A circuit board lies in the back of a prosthetic hand, on a lower tray. This part locates the board and keeps it down. Positions are (across, along) in mm from the wrist's centre.

- Board: 1.2 mm thick, on a 1 mm ledge. It spans ±27 across and 18 to 66 along; its first 8 mm reach from -33.4 to 29.4. All its corners, the two inner ones too, have a 1 mm radius.
- M3 cover screws at (±14, 5.5), (-18.5, 71), (14.5, 71); the cover's bosses clamp this part level with the board's top.
- M2 screws at (-24.6, 7.3), (-2, 71.5). 2 mm dowels at (24.3, 8), (-32.6, 66.5).
- Flat cables rise at 11.5 to 15.8 along, centred at 22.75, 6.25, -10.25 and -26.75; the outermost, at -31, is another cable on edge. A 0.8 mm sensor lead rises beside them, at about 28.5.
- A 9 mm wide harness rises at the wrist's centre, up to 9 along.
- A plug 10.6 mm wide enters from the thumb side at 52 along.
- Plugs are pulled off by hand.
- Up to 60 °C; 50 a year.

The cover's bosses must clamp the trays and not the board, so the frame is exactly as thick as ledge and board together: 1 + 1.2 = 2.2 mm. Its opening follows the board's outline with 0.2 mm of play. At the board's two inner corners, (±27, 26), sharp corners of the frame would cut 0.13 mm into the board's 1 mm radius. They are rounded to 0.8 mm, which keeps the 0.2 mm there too.

Four clips keep the board down when a plug is pulled. Each is 3 mm square and 1.4 mm thick, stands on the frame's top, and reaches 1.5 mm over the board. Two are at the wrist end, at (14.5, 18) and (-16.5, 18), each between two cable slots, and two are at the finger end. The board's designer is asked to leave the board bare under the two at the wrist end, 3.4 x 1.7 mm each.

At the board's sides a clip wouldn't hold. The opening for the plug cuts the frame through on the thumb side, and leaves a free arm that hangs on a strip of 2.0 x 2.2 mm between cable slot and board. A lift of 5 N on a clip there, 11.7 mm from the strip, twists it with 58 N mm, or 31 MPa, and PETG yields in shear at about 29. A clip on the other side would hang mostly on a like strip, and rise by 4 mm or more.

At (14.5, 18) the same 5 N bend the frame's narrowest place, beside the harness, with only 19 MPa. But with the cover off the nearest screw is 39 mm away across, and they raise the clip by about 4 mm. So before plugs are pulled, M3 x 10 screws go into the cover's four screw holes and hold the frame down. Both clips at the wrist end are then 13 mm from a screw, and rise about 0.1 mm. The cover's own M3 x 12 screws are too long for this: without the cover they meet the floors of their holes.

Screws and dowels pass through plain holes; the two dowels fix the position, so the screws can have clearance. The cables get four slots, the outer two open to the edge. The harness has a notch at the wrist, and the frame is left open beside the plug, 11.5 mm wide.

Beside the board's wider end only 1.6 mm of frame remains. It is therefore printed solid in PETG, in 0.1 mm layers, flat on the bed with supports under the clips.

The part in build123d (millimetres):

```python
"""Upper tray. A frame round the board, with four clips over its edges.

The origin is the wrist's centre; x runs across, toward the thumb, and z along, toward the fingers.
The frame stands on edge: its top faces +y, at y = 17.2.
"""

from collections import namedtuple
from build123d import *

PLAY = 0.2  # a side, between printed pieces
M3_CLEAR = 3.4
M2_CLEAR = 2.4
HARNESS_W = 9
SPLIT_Y = 13.5  # the flat back of the palm, which carries trays and cover
WRIST_END_SCREWS, KNUCKLE_END_SCREWS = [(-14, 5.5), (14, 5.5)], [(-18.5, 71), (14.5, 71)]
COVER_SCREWS = WRIST_END_SCREWS + KNUCKLE_END_SCREWS  # with the cover off, M3 x 10 screws here hold the frame down while plugs are pulled
Finger = namedtuple("Finger", "x z fan yaw tilt lengths curls width side")  # side: where its sensor's lead runs
FINGERS = {"index": Finger(27.5, 90.5, 8, 2.5, 1, (46, 23.5, 21), (27, 13, 0), 17.5, 1),
           "middle": Finger(7, 94.5, 3, 7.5, -9, (49, 27, 23), (24, 9, 0), 17.5, 1),
           "ring": Finger(-15, 94, -0.5, 15.5, -11, (41.5, 23.5, 22), (19, -2, 0), 16, -1),
           "little": Finger(-33, 92.5, 2, 18.5, -10, (32, 20, 21), (13, -5, 0), 15.5, -1)}
CASE_W = 21.5
CASE_T = 15
ROD_EDGE = 6
ACTUATOR_PITCH, ACTUATOR_X, ACTUATOR_Z = 16.5, 22.75, 16
ACTUATOR_FLOOR = SPLIT_Y - PLAY - CASE_W
ACTUATOR_Y = ACTUATOR_FLOOR + ROD_EDGE  # the rods lie on the palm side, in line with their tendons, and the flat cables leave behind them
ACTUATORS = {name: Pos(ACTUATOR_X - k * ACTUATOR_PITCH, ACTUATOR_Y, ACTUATOR_Z) * Rot(0, 0, 180) for k, name in enumerate(FINGERS)}
ACTUATORS["thumb"] = Plane((-27.5, ACTUATOR_FLOOR - PLAY - CASE_T / 2, 29.5), x_dir=(0, 1, 0), z_dir=(1, 0, 0)).location
BOARD_W = 54
BOARD_L = 48
BOARD_T = 1.2
BOARD_R = 1
BOARD_Z = 42
EARS_X, EARS_L = (-33.4, 29.4), 8  # it is wider at the wrist, where a socket stands in line with each finger's actuator
TRAY_T = 1.5
LEDGE_H = 1
CLIP_T = 1.4
BOARD_Y = SPLIT_Y + TRAY_T + LEDGE_H
TRAY_TOP = BOARD_Y + BOARD_T
TRAY = [(23.5, 2.4), (31.2, 13), (31.2, 67), (22, 74.8), (-26, 74.8), (-35.2, 69), (-35.2, 17), (-23.5, 2.4)]
TRAY_SLOTS, TRAY_SLOT_Z = [(-37, -23), (-14, -6.5), (2.5, 10), (19, 33)], (11.5, 15.8)
DOWELS = [(24.3, 8), (-32.6, 66.5)]
DOWEL_D = 2
TRAY_SCREWS = [(-24.6, 7.3), (-2, 71.5)]  # they keep trays, board and actuators in when the cover is off
CLIPS = [(-16.5, 18), (14.5, 18), (-24, 66), (24, 66)]  # at the board's ends; beside it the frame is too weak
SOCKETS = {**{f"{name} drive": (ACTUATORS[name].position.X, 18, 270) for name in FINGERS},
           "thumb drive": (-20.2, 30.5, 270), "power": (-27, 46.2, 180), "flexor": (-27, 54.2, 180), "extensor": (-27, 61.1, 180),
           "index grip": (7, 66, 90), "middle grip": (1, 66, 90), "ring grip": (-5, 66, 90), "little grip": (-11, 66, 90),
           "thumb grip": (27, 35.3, 0), "usb": (27, 52, 0)}
USB_W = 11.5  # room for the widest micro-B plug, 10.6


def level(y):
    """A sketch plane across the hand at y, in which points are (x, z); its normal is -y."""
    return Plane.XZ.offset(-y)


def tray_outline(y):
    """What both tray halves share: holes for screws and dowels, slots for the flat cables, notches for the harness and the USB plug."""
    with BuildSketch(level(y)) as outline:
        Polygon(*TRAY, align=None)
        fillet(outline.vertices(), 2)
        with Locations(COVER_SCREWS):
            Circle(M3_CLEAR / 2, mode=Mode.SUBTRACT)
        with Locations(TRAY_SCREWS):
            Circle(M2_CLEAR / 2, mode=Mode.SUBTRACT)
        with Locations(DOWELS):
            Circle((DOWEL_D + PLAY) / 2, mode=Mode.SUBTRACT)
        for x0, x1 in TRAY_SLOTS:
            with Locations(((x0 + x1) / 2, sum(TRAY_SLOT_Z) / 2)):
                RectangleRounded(x1 - x0, TRAY_SLOT_Z[1] - TRAY_SLOT_Z[0], 1, mode=Mode.SUBTRACT)
        RectangleRounded(HARNESS_W + 1, 19, 1, mode=Mode.SUBTRACT)
        with Locations(SOCKETS["usb"][:2]):
            Rectangle(10, USB_W, align=(Align.MIN, Align.CENTER), mode=Mode.SUBTRACT)
    return outline.sketch


def board_corners(play=0):
    """The board's outline as (x, z)."""
    half, z0, z1 = BOARD_W / 2 + play, BOARD_Z - BOARD_L / 2 - play, BOARD_Z + BOARD_L / 2 + play
    left, right, ear = EARS_X[0] - play, EARS_X[1] + play, z0 + EARS_L + 2 * play
    return [(right, z0), (right, ear), (half, ear), (half, z1), (-half, z1), (-half, ear), (left, ear), (left, z0)]


with BuildPart() as tray:
    extrude(tray_outline(TRAY_TOP), amount=LEDGE_H + BOARD_T)
    with BuildSketch(level(TRAY_TOP)) as opening:
        Polygon(*board_corners(PLAY), align=None)
        fillet(opening.vertices().group_by(Axis.Y)[1].sort_by(Axis.X)[1:3], BOARD_R - PLAY)  # clear of the radius in the board's two inner corners
    extrude(amount=LEDGE_H + BOARD_T, mode=Mode.SUBTRACT)
    with BuildSketch(level(TRAY_TOP)):
        with Locations(CLIPS):
            RectangleRounded(3, 3, 0.5)
    extrude(amount=-CLIP_T)

result = tray.part
```
